This housing closes the rear of a 190 mm square DC motor, carries its rear bearing and brush gear to IP54, and is needed 1,000 times a year. From the joint with the yoke, rearward, it meets: the yoke's 172 H7 bore, four M8 tie rods on a 215 mm circle at the corners and a 6 mm dowel at 94 mm radius; a brush ring 158 mm across, with its back at 66 mm and four M5 bolts at 72 mm radius; four brushes at 48 mm, changed through the sides under flush covers 90 mm square and 4 mm thick on 2 mm foam; a 62 x 16 mm bearing at 76 mm with a 2.8 mm spring behind it; and, near 108 mm, a tachogenerator on a 52 mm pilot, a round cap on a 106 mm pilot and two M23 receptacles. Inside, at 87 mm, it also takes an M4 earth screw and an M4 thermal switch; the tachogenerator's two wires pass the rear wall in a 5.2 mm sleeve, and a type plate is held on top by two 2 mm pins. The bearing brings up to 350 N radially, the spring 120 N axially.

Windows, hub, posts and pockets in one piece call for a casting. At 1,000 a year a gravity die suits A356, with 1.5 degrees of draft and 2 mm of stock on the end faces and the bearing bore.

The armature must run true in the yoke, so the 171.96 mm register and the 62 mm bearing bore are turned in one chucking. The bore ends at 94.8 mm, which leaves the spring its 2.8 mm. The rear wall is 12 mm thick, and 8 mm round the hub, where the 106 mm recess is turned 4 mm into it.

Four posts carry the brush ring at 66 mm, and its bolts pass through to the rear face, where their nuts can be reached. Each side has a window over its brush, a 4 mm deep cover seat and a 1.3 mm deeper bed that squeezes the foam by 35%. Pockets 80 mm deep lighten the corners from behind and end about 6 mm short of the blind M8 holes.

The model, in CadQuery:

```python
"""Rear housing."""

import math
import cadquery as cq

SIDE = 190
HALF = SIDE / 2
CORNER_R = 30
SHIELD_L = 92
YOKE_L = 210
HOUSING_L = 108
HOUSING_AT = SHIELD_L + YOKE_L
QUARTERS = (0, 90, 180, 270)
DIAGONALS = (45, 135, 225, 315)
STOCK = 2  # on cast faces that are machined
DRAFT = 1.5
EDGE = 0.5  # lead-in of pilots and bores
BREAK = 0.5  # of the castings' cut edges that a hand meets
CAST_BREAK = STOCK + BREAK  # a chamfer that is cast in and runs on through the stock, so that the facing cut ends on it
SLIP = 0.04  # play of a pilot
YOKE_BORE = 172
REGISTER_D = YOKE_BORE - SLIP
REGISTER_H = 3.5
CAVITY_D = 164
KEY_ANGLES = (45, 135)  # front, rear
KEY_W = 6
DOWEL_R = 94
DOWEL_HOLE = 12
BOLT_CIRCLE = 215
ROD_D = 8
ROD_TAP = 17
REAR_BEARING = (30, 62, 16)
REAR_BEARING_AT = 378
WAVE_H = 2.8
COVER_W = 90
COVER_T = 4
COVER_GAP = 1
COVER_START = HOUSING_L - COVER_W
SEAT_CORNER = 3.2
COVER_SCREWS = ((37, 101), (-37, 26))
COVER_TAP = 10
COVER_SEAT = HALF - COVER_T
COVER_MIDDLE = COVER_START + COVER_W / 2
SEAT_HALF = COVER_W / 2 + COVER_GAP
SEAT_RUN_OUT = SEAT_HALF + 5
BREAK_RUN_OUT = 2  # the chamfer on a seat's rear edge ends so far from each wall
BED_DEPTH = 1.3  # each gasket lies in a bed, so that its cover closes on metal
BED_CUT = 68.5  # x + y of the edge of the two bare pads, which bear and earth a cover
WINDOW = ((19, 22, 4), (37, 40, 4), (37, 86, 4), (28, 95, 4), (-37, 95, 4), (-37, 40, 4), (-19, 22, 4))
FLOOR = 96
REAR_HUB_D = 84
REAR_HUB_FACE = 72
LIP = REAR_BEARING_AT - HOUSING_AT + REAR_BEARING[2] + WAVE_H
LIP_BORE = 52
CAP_PILOT_D = 106
CAP_BED_D = 117
TACHO_RECESS = 4
POST_R = 65  # inner edge of the four posts that bear the brush carrier
POST_W = 16
CARRIER_SEAT = 66
LIGHTENING = (53, 88, 80)  # the corner pockets of the rear face: from, to and depth
SHELF_X = 48  # a pad on the hub, for the earth screw and the thermal switch
SHELF_Y = (-18, 13)
SHELF_START = 79
SHELF_END = FLOOR - 2
SHELF_CORNER = 5.2
WIRE_HOLE = (46.5, 225, 5)  # radius, angle and size
ENTRIES = ((-75, 30), (-75, -20))  # of the power and the signal receptacle
CARRIER_D = (92, 158)
CARRIER_SEAT_D = CARRIER_D[1] + 0.4
CARRIER_T = 6
CARRIER_BOLT_R = 72
EARTH_SCREW = (-5, 87)  # across the pad, and from the housing's joint face
SWITCH = (10, 87)
SHELF_TAP = 9
RECEPTACLE_SQUARE = 19.8
RECEPTACLE_HOLE = 20
RECEPTACLE_TAP = 7
RECEPTACLE_SCREWS = [(x + u * RECEPTACLE_SQUARE / 2, y + v * RECEPTACLE_SQUARE / 2) for x, y in ENTRIES for u in (-1, 1) for v in (-1, 1)]
TACHO_SCREW_R = 37
TACHO_TAP = 10
FOOT_SCREW_R = 72
FOOT_SCREWS = (67.5, 112.5, 247.5, 292.5)  # clear of the carrier's nuts and the receptacles
TOP_PLATE = (-54.5, 381)
RIVETS = (-22, 22)
RIVET = (2, 5)
RIVET_HOLE = 5.5
CLEAR = {2.5: 2.7, 4: 4.5, 5: 5.5}
PITCH = {2.5: 0.45, 3: 0.5, 4: 0.7, 5: 0.8, 8: 1.25, 10: 1.5, 12: 1.75}


def polar(r, angle):
    return r * math.cos(math.radians(angle)), r * math.sin(math.radians(angle))


def lean(length, angle=DRAFT):
    return length * math.tan(math.radians(angle))


def level(z):
    """A plane across the motor at this height."""
    return cq.Plane.named("XY", (0, 0, z))


def flat(angle, r):
    """A plane that faces outward at that angle and radius: x runs round the motor, y along it."""
    return cq.Plane((*polar(r, angle), 0), (*polar(1, angle + 90), 0), (*polar(1, angle), 0))


def outline(points, plane):
    """A closed figure through points (u, v); a third number rounds that corner."""
    figure = cq.Face.makeFromWires(cq.Wire.makePolygon([cq.Vector(p[0], p[1], 0) for p in points], close=True))
    for u, v, radius in (p for p in points if len(p) == 3):
        corner = cq.selectors.NearestToPointSelector((u, v, 0)).filter(figure.Vertices())
        figure = figure.fillet2D(radius, corner)
    return cq.Workplane(plane).add(figure.outerWire().moved(plane.location)).toPending()


def rounded(u, v, radius):
    """Corners of a rounded rectangle between these limits."""
    return [(u[0], v[0], radius), (u[1], v[0], radius), (u[1], v[1], radius), (u[0], v[1], radius)]


def turned(points):
    """A round piece, with its half section through points (radius, z)."""
    return outline(points, cq.Plane.named("XZ")).revolve(360, (0, 0, 0), (0, 1, 0))


def drilled_depth(d, depth):
    return depth + 3 * PITCH[d]


def tapped(places, d, depth):
    """Blind tapped holes that go down from the places, each with its pilot hole and the drill's point."""
    core, end = (d - PITCH[d]) / 2, drilled_depth(d, depth)
    hole = turned([(0, 1), (d / 2, 1), (d / 2, -depth), (core, -depth), (core, -end), (0, -end - lean(core, 20))]).val()
    return places.eachpoint(lambda place: hole.moved(place), True)


def drilled(places, d, depth):
    """Holes that go down from the places and end in the drill's point."""
    hole = turned([(0, 1), (d / 2, 1), (d / 2, -depth), (0, -depth - lean(d / 2, 31))]).val()
    return places.eachpoint(lambda place: hole.moved(place), True)


def flare(points, plane, size):
    """The chamfer round an opening that goes down from the plane, with its outline through these points."""
    return (
        outline(points, plane)
        .offset2D(size + 0.5)
        .extrude(-size - 1.5)
        .translate(plane.zDir)
        .faces(cq.selectors.DirectionMinMaxSelector(plane.zDir, False))
        .edges()
        .chamfer(size + 1)
    )


def register(z, way):
    """What is turned off a joint face at z, round the spigot that enters the yoke; way is the side on which the yoke lies."""
    r, tip = REGISTER_D / 2, z + way * REGISTER_H
    return turned([(SIDE, z), (r, z), (r, tip - way * EDGE), (r - EDGE, tip), (0, tip), (0, tip + way * 9), (SIDE, tip + way * 9)])


def housing_outside():
    """The rear housing's outer body, as cast."""
    body = (
        cq.Workplane("XY", origin=(0, 0, -STOCK))
        .box(SIDE, SIDE, HOUSING_L + 2 * STOCK, centered=(True, True, False))
        .edges("|Z")
        .fillet(CORNER_R)
        .faces("<Z or >Z")
        .edges()
        .chamfer(CAST_BREAK)
    )
    tip = -STOCK - REGISTER_H
    return body.union(turned([(0, tip), (YOKE_BORE / 2 + STOCK / 2, tip), (YOKE_BORE / 2 + 2.5 * STOCK, -STOCK), (0, -STOCK)]))


def housing_cavity():
    """The room for the brush gear with hub, posts and pad, as cast"""
    top, hub, seat = -REGISTER_H - STOCK, REAR_HUB_FACE - STOCK, REAR_BEARING[1] / 2 - STOCK
    room = turned([(0, top), (CAVITY_D / 2, top), (CAVITY_D / 2 - lean(FLOOR - top), FLOOR, 3), (REAR_HUB_D / 2 + 0.7, FLOOR, 2), (REAR_HUB_D / 2, hub),
                   (seat, hub), (seat - 0.7, LIP - STOCK, 2), (0, LIP - STOCK)])
    post = outline(rounded((POST_R, POST_R + 20), (-POST_W / 2, POST_W / 2), 5), level(CARRIER_SEAT - CARRIER_T - 1))
    post = post.extrude(FLOOR - CARRIER_SEAT + CARRIER_T + 2, taper=-DRAFT)
    for angle in DIAGONALS:
        room = room.cut(post.rotate((0, 0, 0), (0, 0, 1), angle))
    shelf = outline(rounded((-SHELF_X - 1.5, -SHELF_X + 14.5), SHELF_Y, 3), level(SHELF_START))
    return room.cut(shelf.extrude(FLOOR - SHELF_START + 1, taper=-DRAFT))


def housing_window(angle):
    """A window to the brushes, as cast."""
    return outline(WINDOW, flat(angle, HALF + 1)).extrude(-30, taper=DRAFT)


def housing_hollows():
    """What is cast into the rear face: the middle hole and four corner pockets"""
    near, far, depth = LIGHTENING
    top, cut = HOUSING_L + STOCK, CAVITY_D / 2 + 9
    corner = [(far, far, far - HALF + CORNER_R), (near, far, 4), (near, cut * math.sqrt(2) - near, 4), (cut * math.sqrt(2) - near, near, 4), (far, near, 4)]
    pocket = outline(corner, level(top)).extrude(-depth - STOCK, taper=DRAFT)
    pocket = pocket.union(flare(corner, level(top), CAST_BREAK - lean(CAST_BREAK)))
    hollows = turned([(0, LIP - STOCK), (LIP_BORE / 2 - STOCK - 0.6, LIP - STOCK), (LIP_BORE / 2 - STOCK, top), (0, top)])
    for angle in QUARTERS:
        hollows = hollows.union(pocket.rotate((0, 0, 0), (0, 0, 1), angle))
    return hollows


def without_pads(half, rear, cut, r):
    """Corners of a cover's square, about its middle, less the two that hold the screws."""
    return [(half - cut, -half, r), (half, -half, r), (half, cut - half, r), (cut - rear, rear, r), (-half, rear, r), (-half, half - cut, r)]


def cover_steps():
    """Depth and corners of a cover's seat and of its gasket's bed, from the joint face; both run out at the rear."""
    seat = rounded((-SEAT_HALF, SEAT_HALF), (-SEAT_HALF, SEAT_RUN_OUT), SEAT_CORNER)
    bed = without_pads(SEAT_HALF, SEAT_RUN_OUT, BED_CUT, SEAT_CORNER)
    return [(depth, [(x, COVER_MIDDLE + y, r) for x, y, r in corners]) for depth, corners in ((COVER_T, seat), (COVER_T + BED_DEPTH, bed))]


def window_break():
    """How far the chamfer round a window reaches past its outline, which the draft has drawn in at the gasket's bed."""
    return BREAK - lean(1 + COVER_T + BED_DEPTH)


def seat_rear_edges():
    """Depth, start and end of the edges in which a cover's pad and its gasket's bed meet the rear face."""
    pad = BED_CUT - COVER_W / 2
    return [(COVER_T, pad - 1, SEAT_HALF - BREAK_RUN_OUT), (COVER_T + BED_DEPTH, BREAK_RUN_OUT - SEAT_HALF, pad - BREAK_RUN_OUT)]


def rear_recess():
    """The steps in the rear face: the bed of the cap's gasket, the bore for its pilot, and the tachogenerator's seat."""
    bed, pilot = HOUSING_L - BED_DEPTH, CAP_PILOT_D / 2
    return [(CAP_BED_D / 2, HOUSING_L), (CAP_BED_D / 2, bed), (pilot + 0.3, bed), (pilot, bed - 0.3), (pilot, HOUSING_L - TACHO_RECESS)]


seat, carrier, lip, recess = REAR_BEARING[1] / 2, CARRIER_SEAT_D / 2, LIP_BORE / 2, HOUSING_L - TACHO_RECESS
housing = housing_outside().cut(housing_cavity()).cut(housing_hollows())
for angle in QUARTERS:
    housing = housing.cut(housing_window(angle))
housing = housing.cut(register(0, -1))
housing = housing.cut(turned([(0, 0), (carrier, 0), (carrier, CARRIER_SEAT), (REAR_HUB_D / 2 + 3, CARRIER_SEAT), (REAR_HUB_D / 2 + 3, REAR_HUB_FACE), (seat + 1, REAR_HUB_FACE), (seat, REAR_HUB_FACE + 1),
                              (seat, LIP), (lip, LIP), (lip, recess - EDGE), (lip + EDGE, recess), *reversed(rear_recess()),
                              (SIDE, HOUSING_L), (SIDE, HOUSING_L + 9), (0, HOUSING_L + 9)]))

for angle in QUARTERS:
    for depth, corners in cover_steps():
        housing = housing.cut(outline(corners, flat(angle, HALF - depth)).extrude(10))
    housing = housing.cut(flare(cover_steps()[0][1], flat(angle, HALF), BREAK))
    housing = housing.cut(flare(WINDOW, flat(angle, COVER_SEAT - BED_DEPTH), window_break()))
    for depth, start, end in seat_rear_edges():
        floor = HALF - depth
        wedge = [(floor + 1, HOUSING_L - BREAK - 1), (floor + 1, HOUSING_L + 1), (floor - BREAK - 1, HOUSING_L + 1)]
        edge = cq.Workplane("XZ", origin=(0, start, 0)).polyline(wedge).close().extrude(start - end)
        housing = housing.cut(edge.rotate((0, 0, 0), (0, 0, 1), angle))
    housing = housing.cut(tapped(cq.Workplane(flat(angle, COVER_SEAT)).pushPoints(COVER_SCREWS), 4, COVER_TAP))

# the pad's bare face
shelf_face = rounded((-SHELF_Y[1] - 1, -SHELF_Y[0] + 1), (SHELF_END - 30, SHELF_END), SHELF_CORNER)
housing = housing.cut(outline(shelf_face, flat(180, SHELF_X)).extrude(4))
housing = housing.cut(tapped(cq.Workplane(flat(180, SHELF_X)).pushPoints([EARTH_SCREW, SWITCH]), 4, SHELF_TAP))

joint = cq.Plane((0, 0, 0), (1, 0, 0), (0, 0, -1))  # seen from the yoke, so that angles count the other way
housing = housing.cut(tapped(cq.Workplane(joint).pushPoints([polar(BOLT_CIRCLE / 2, -a) for a in DIAGONALS]), ROD_D, ROD_TAP))
housing = housing.cut(drilled(cq.Workplane(joint).pushPoints([polar(DOWEL_R, -KEY_ANGLES[1])]), KEY_W, DOWEL_HOLE))

carrier_bolts = cq.Workplane(level(CARRIER_SEAT)).pushPoints([polar(CARRIER_BOLT_R, a) for a in DIAGONALS])
housing = housing.cut(carrier_bolts.circle(CLEAR[5] / 2).extrude(HOUSING_L))
housing = housing.cut(tapped(cq.Workplane(level(recess)).pushPoints([polar(TACHO_SCREW_R, a) for a in DIAGONALS]), 4, TACHO_TAP))
housing = housing.cut(tapped(cq.Workplane(level(HOUSING_L)).pushPoints(RECEPTACLE_SCREWS), 2.5, RECEPTACLE_TAP))
for places, d in ((ENTRIES, RECEPTACLE_HOLE), ([polar(FOOT_SCREW_R, a) for a in FOOT_SCREWS], 5), ([polar(*WIRE_HOLE[:2])], WIRE_HOLE[2])):
    housing = housing.cut(drilled(cq.Workplane(level(HOUSING_L)).pushPoints(places), d, HOUSING_L - FLOOR + 5))
rivets = [(TOP_PLATE[0], TOP_PLATE[1] - HOUSING_AT + y) for y in RIVETS]
housing = housing.cut(drilled(cq.Workplane(flat(90, HALF)).pushPoints(rivets), RIVET[0], RIVET_HOLE))

result = housing
```
